- Drives a pool cleaner's 160 mm road wheel in both directions and carries it on its axle.
- Datum: the axle's axis and the wheel's inner face; depths run outward.
- Fixed axle: 8 mm stainless, with 29.1 mm between its collar and end cap.
- Drive: a 12-tooth pinion, module 1, 20°, shift +0.3. It runs at 54 mm radius for forward and 48 mm for reverse. Its teeth reach 5.3 mm deep, its pin's head 6.7 mm.
- Wheel: three bosses for 3.5 mm thread-forming screws at 27 mm radius, faces 10.5 mm deep; a 13.2 mm centre hole, 26.3 to 28.5 mm deep; a rim of 70.8 to 73 mm radius, starting 2 mm deep.
- The tyre on that rim needs a stop at its inner edge, up to 74 mm radius.
- Tooth load: 50 N with the wheel jammed.
- Flooded with sandy water; air must escape.
- 200,000 a year.

A pinion that reverses the wheel by moving 6 mm inward needs teeth on both sides of it: a 120-tooth ring outside and an 84-tooth sun inside. I mould both in one acetal piece, so they stay concentric and run wet without grease.

Both sets of teeth are 8 mm deep, which leaves 1.3 mm beyond the pin's head. A 2.5 mm web behind them rests on the wheel's bosses and takes three screws.

The hub runs out 28.5 mm and centres the wheel in its hole. Its bore is 8.2 mm over the middle 14 mm and opens slightly toward both ends, so it can be moulded from two sides. A long bush keeps the wheel from tilting on the axle.

A 2 mm flange of 74 mm radius covers the rim's end and overlaps the tyre's seat by 1 mm. Holes through flange and web let air, water and sand out.

The part in FreeCAD (millimetres):

```python
"""Wheel gear. Ring for forward and sun for reverse, with the wheel's bush and the tyre's inner flange"""

import math
import FreeCAD as App
import Part
from FreeCAD import Vector

WALL = 2.5
CLEAR_D = 3.9
RIM_R = 74
CAP_SEAT = 28.5
WEB_AT, HUB_D, WHEEL_SCREW_R = 8, 13, 27
FLOOD_HOLES = [(67.5, 12, 5.5), (53.5, 12, 10), (24, 3, 16)]  # pitch radius, number, diameter: they let air, water and sand out of the wheel
AXLE_D = 8
MODULE, SHIFT, BACKLASH = 1, 0.3, 0.2
RING = 120
SUN = 84


def turned(outline):
    """A body of revolution about z from points (radius, z)."""
    points = [Vector(r, 0, z) for r, z in outline]
    return Part.Face(Part.makePolygon(points + points[:1])).revolve(Vector(0, 0, 0), Vector(0, 0, 1), 360)


def teeth(count, shift, inner=False):
    """Outline of an involute gear with a tooth on +x; inner: the room inside a ring gear."""
    pitch_r, pressure = MODULE * count / 2, math.radians(20)
    base = pitch_r * math.cos(pressure)
    root, tip = (pitch_r + MODULE * (shift + k) for k in ((-0.9, 1.25) if inner else (-1.25, 1)))
    thick = MODULE * (math.pi / 2 + 2 * shift * math.tan(pressure)) + (BACKLASH if inner else -BACKLASH) / 2

    def flank(r, k, side):
        roll = math.acos(min(base / r, 1))
        half = thick / (2 * pitch_r) + math.tan(pressure) - pressure - math.tan(roll) + roll
        angle = 2 * math.pi * k / count + side * half
        return Vector(r * math.cos(angle), r * math.sin(angle), 0)

    foot, edges = max(root, base), []
    waist = (foot + tip) / 2
    for k in range(count):
        edges.append(Part.Arc(*(flank(r, k, -1) for r in (foot, waist, tip))).toShape())
        edges.append(Part.LineSegment(flank(tip, k, -1), flank(tip, k, 1)).toShape())
        edges.append(Part.Arc(*(flank(r, k, 1) for r in (tip, waist, foot))).toShape())
        gap = [flank(foot, k, 1), *([flank(root, k, 1), flank(root, k + 1, -1)] if foot > root + 0.05 else []), flank(foot, (k + 1) % count, -1)]
        edges += [Part.LineSegment(a, b).toShape() for a, b in zip(gap, gap[1:])]
    return Part.Face(Part.Wire(edges))


def drills(pitch_r, count, d, start=0):
    """Cylinders along z, spread evenly on a pitch circle."""
    angles = [math.radians(start + 360 * k / count) for k in range(count)]
    return [Part.makeCylinder(d / 2, 40, Vector(pitch_r * math.cos(a), pitch_r * math.sin(a), -20)) for a in angles]


ring_r, sun_r, back = MODULE * RING / 2 + 3.6, MODULE * SUN / 2 - 3.6, WEB_AT + WALL
body = turned([(ring_r - 0.5, WEB_AT), (ring_r - 0.5, 0), (RIM_R, 0), (RIM_R, 2), (ring_r + 0.2, 2), (ring_r, back), (HUB_D / 2 + 0.05, back), (HUB_D / 2 - 0.1, CAP_SEAT - 0.5), (HUB_D / 2 - 0.6, CAP_SEAT),
               (0, CAP_SEAT), (0, 0), (HUB_D / 2, 0), (HUB_D / 2 + 0.15, WEB_AT)])
up = Vector(0, 0, WEB_AT)
ring = Part.makeCylinder(ring_r - 0.5, WEB_AT).cut(teeth(RING, SHIFT, inner=True).extrude(up))
sun = teeth(SUN, -SHIFT).extrude(up).cut(Part.makeCylinder(sun_r, WEB_AT))
gear = body.fuse([ring, sun]).removeSplitter()

r, middle = AXLE_D / 2 + 0.1, CAP_SEAT / 2  # the bush's bore is straight in the middle and drafted toward its ends
gear = gear.cut(turned([(0, 0), (r + 0.45, 0), (r + 0.05, 0.4), (r, middle - 7), (r, middle + 7), (r + 0.05, CAP_SEAT - 0.4), (r + 0.45, CAP_SEAT), (0, CAP_SEAT)]))

holes = drills(WHEEL_SCREW_R, 3, CLEAR_D)
for pitch_r, count, d in FLOOD_HOLES:
    holes += drills(pitch_r, count, d, 180 / count)
gear = gear.cut(holes)

result = gear
Part.show(result)
```
